- Closes the left half of a wafer robot's drum. It carries no load, and comes off about once a year for greasing.
- Datum: column axis and the base plate's underside; −y is the front, −x the left.
- Frame inside: radius 135 mm, with a flat at y = −125.5. The base plate's top is at z = 13, and the top plate's rim, 277 mm across, begins at 712.
- The right cover's edges are at x = 23.9 in front and x = 0.4 behind.
- M3 threads in the frame: x = 15.5 in front and x = −8 behind, at z = 29, 234, 439 and 644. Two more are at the left, 18 mm either side of y = 0 along the arc, at z = 19.
- The connector panel on the left must stay open over 88 mm of width, from z = 25 to 468.
- Cleanroom air; wiped with alcohol.
- The frame earths the cover. Toothed washers go under the screws behind.
- 300 a year.

The cover carries nothing, so thin sheet is enough. I choose 1.5 mm 5052-H32, which bends and rolls well. The laser cuts window, slots and holes while it is flat, but leaves the window's piece in on a few narrow tabs. Without it the sheet would stay flat beside the opening when it is rolled. Then it is bent at the edge of the front flat and rolled, and the tabs are cut.

- The sheet lies on the frame, so it is 273 mm across outside, under the 277 mm rim. At 698 mm high it has 0.5 mm free at each end.
- Its edges stop at x = 23.1 and −0.4, which leaves a 0.8 mm seam beside the right cover.
- The screws along both seams sit in 3.4 mm slots that are open to the edge. They only need slackening, and the cover pulls off to the left.
- Below the window only an 11.5 mm strip remains. Two screws through round holes hold it against the frame. These two come out before the cover does. The cables and the vacuum hose are unplugged from the connector panel first too, because the window is closed all round.
- The sheet is black anodised. Inside, both seams stay bare, so that the frame earths it.

The part in build123d (millimetres):

```python
"""Left cover. Here z = 0 is its lower edge, which stands at z = 13.5 in the robot."""

import math
from build123d import *

UP = (0, 0, 1)
RIGHT = (1, 0, 0)
REAR = (0, 1, 0)
FRONT = (0, -1, 0)
CLEAR = {3: 3.4, 4: 4.5, 5: 5.5, 6: 6.6}


def polar(r, degrees, centre=(0, 0)):
    return centre[0] + r * math.cos(math.radians(degrees)), centre[1] + r * math.sin(math.radians(degrees))


def across(width, middle=0):
    return middle - width / 2, middle + width / 2


BODY_D, BODY_H, FLAT_Y, COVER_T = 273, 724, -127, 1.5
FRAME_R, SPINE_Y = BODY_D / 2 - COVER_T, FLAT_Y + COVER_T
BASE_T = 13
BOTTOM_T = 12
DECK_Z = BASE_T + BOTTOM_T
TOP_T = 12
SEAM_X, SEAM_GAP, COVER_GAP, COVER_BEND = 23.5, 0.8, 0.5, 3
COVER_Z, COVER_H = BASE_T + COVER_GAP, BODY_H - TOP_T - BASE_T - 2 * COVER_GAP
COVER_ROWS = [29 + 205 * k for k in range(4)]
COVER_SLOT = 17
WINDOW_W, WINDOW_TOP = 88, 468
SILL_SCREW_Y, SILL_SCREW_Z = 18, BASE_T + BOTTOM_T / 2
HIGH = (Align.CENTER, Align.CENTER, Align.MAX)
CUT = Mode.SUBTRACT


def facing(point, way):
    """A place whose z axis looks along way."""
    return Location(Plane(origin=point, x_dir=RIGHT if abs(way[2]) == 1 else Vector(UP).cross(Vector(way)), z_dir=way))


def on_y(points, y, way, less=0):
    return [facing((x, y, z - less), way) for x, z in points]


def on_drum(r, angles, heights):
    return [facing((*polar(r, a), z), (*polar(1, a), 0)) for a in angles for z in heights]


def block(xs, ys, zs, mode=Mode.ADD):
    with Locations((sum(xs) / 2, sum(ys) / 2, sum(zs) / 2)):
        Box(*(abs(b - a) for a, b in (xs, ys, zs)), mode=mode)


def drill(places, d, depth):
    with Locations(*places):
        Cylinder(d / 2, depth, align=HIGH, mode=CUT)


def drum_outline(grow=0):
    """The round of the frame with its flat in front."""
    with BuildSketch() as outline:
        Circle(FRAME_R + grow)
        with Locations((0, SPINE_Y - grow)):
            Rectangle(BODY_D, BODY_D, align=(Align.CENTER, Align.MAX), mode=CUT)
    return outline.sketch


SILL_SCREW_ANGLES = [180 + side * math.degrees(SILL_SCREW_Y / FRAME_R) for side in (-1, 1)]
side = -1

edge, rows = side * SEAM_GAP / 2, [z - COVER_Z for z in COVER_ROWS]
with BuildPart() as sheet:
    with BuildSketch():
        for grow, mode in ((COVER_T, Mode.ADD), (0, CUT)):
            with BuildSketch(mode=mode) as skin:
                add(drum_outline(grow))
                fillet(skin.vertices().group_by(Axis.Y)[0], COVER_BEND + grow)
    extrude(amount=COVER_H)
    block((SEAM_X + edge, -side * BODY_D), (-BODY_D, 0), (0, COVER_H), CUT)
    block((edge, -side * BODY_D), (0, BODY_D), (0, COVER_H), CUT)
    with BuildSketch(*on_y([(SEAM_X, z) for z in rows], FLAT_Y, FRONT), *on_y([(0, z) for z in rows], BODY_D / 2, REAR)):
        SlotCenterToCenter(COVER_SLOT, CLEAR[3])
    extrude(amount=-2 * COVER_T, mode=CUT)
    if side < 0:
        block((-BODY_D, 0), across(WINDOW_W), (DECK_Z - COVER_Z, WINDOW_TOP - COVER_Z), CUT)
        drill(on_drum(BODY_D / 2, SILL_SCREW_ANGLES, [SILL_SCREW_Z - COVER_Z]), CLEAR[3], 2 * COVER_T)

result = sheet.part
```
